- Holds the battery under a small walking robot's pelvis, through falls and quick changes between halves.
- Datum: midline of the pelvis plate's underside, level with the hip axes; y rearward, mm.
- Pack: 34 wide, 105 long, 31 high, 250 g, leads at its rear end. It is drawn out to the rear by hand.
- Pelvis plate: 2 thick, M3 screws from above at (±15, -16) and (±23, 65).
- Hip servos on both sides: inner faces at x ±20.2, from y -12 to 39.
- Hip forks turn beneath, 36.65 below the plate.
- A strap, 20 wide and 1.2 thick, runs lengthwise round holder and pack.
- 4 a year.

Space is short sideways and downward, so both sizes come from sums. Across: a 34 mm pack with 0.5 play and a 2.25 mm wall on each side makes 39.5, which leaves 0.45 to each servo. Down: a 2 mm floor, 31 of pack and 2 of headroom for the strap make 35. The strap's 1.2 mm underneath still clears the forks by 0.45.

It is printed in ABS, floor down. An 8 mm thick nose stops the pack in front and has room for two screw inserts, with a shallow cut between them for the strap. The rear inserts sit in 9 mm bosses outside the walls, behind the servos where there is width.

Over the last 20 mm the walls drop to a low kerb. Finger and thumb grip the pack there, and its leads leave sideways. Small chamfers at the mouth guide the pack in.

The part in OpenSCAD (millimetres):

```openscad
// Battery holder. Its top lies on z = 0; the battery slides in from the rear.

$fn = 96;
eps = 0.01;

INSERT_D = 4;
INSERT_L = 6;
LEAD_IN = 0.6;
BATTERY = [34, 105, 31];
HOLDER_W = 39.5;
HOLDER_FRONT = -20;
HOLDER_NOSE = 8;
HOLDER_FLOOR = 2;
HOLDER_H = 35;
HOLDER_SCREWS = [for (s = [1, -1], p = [[15, HOLDER_FRONT + HOLDER_NOSE / 2], [23, 65]]) [s * p[0], p[1]]];
NOTCH_L = 20;  // finger and thumb grip the pack here, and its leads leave sideways
NOTCH_KERB = 4;
STRAP_W = 20;

pocket_y = HOLDER_FRONT + HOLDER_NOSE;
rear_y = pocket_y + BATTERY[1];

module rounded_rect(size, r) {
    translate([r, r])
        offset(r = r)
            square([size[0] - 2 * r, size[1] - 2 * r]);
}

module body() {
    translate([0, 0, -HOLDER_H])
        linear_extrude(HOLDER_H) {
            translate([-HOLDER_W / 2, HOLDER_FRONT])
                rounded_rect([HOLDER_W, HOLDER_NOSE + BATTERY[1]], 1);
            for (i = [1, 3])
                translate(HOLDER_SCREWS[i])
                    circle(INSERT_D + 0.5);
        }
}

// the battery's pocket, with a lead-in at the rear
module pocket() {
    w = (BATTERY[0] + 1) / 2;
    translate([0, 0, HOLDER_FLOOR - HOLDER_H])
        linear_extrude(HOLDER_H)
            polygon([
                [-w, pocket_y],
                [w, pocket_y],
                [w, rear_y - LEAD_IN],
                [w + LEAD_IN + eps, rear_y + eps],
                [-w - LEAD_IN - eps, rear_y + eps],
                [-w, rear_y - LEAD_IN]
            ]);
}

// the strap's way
module strap_way() {
    translate([-(STRAP_W + 1) / 2, HOLDER_FRONT - eps, HOLDER_FLOOR + BATTERY[2] - HOLDER_H])
        cube([STRAP_W + 1, HOLDER_NOSE + 2 * eps, HOLDER_H]);
}

module notch() {
    rotate([90, 0, 90])
        linear_extrude(2 * HOLDER_W, center = true)
            translate([rear_y - NOTCH_L, NOTCH_KERB - HOLDER_H])
                rounded_rect([2 * NOTCH_L, 2 * HOLDER_H], 6);
}

difference() {
    body();
    pocket();
    strap_way();
    notch();
    for (p = HOLDER_SCREWS)
        translate([p[0], p[1], -(INSERT_L + 2)])
            cylinder(d = INSERT_D, h = INSERT_L + 2 + eps);
}
```
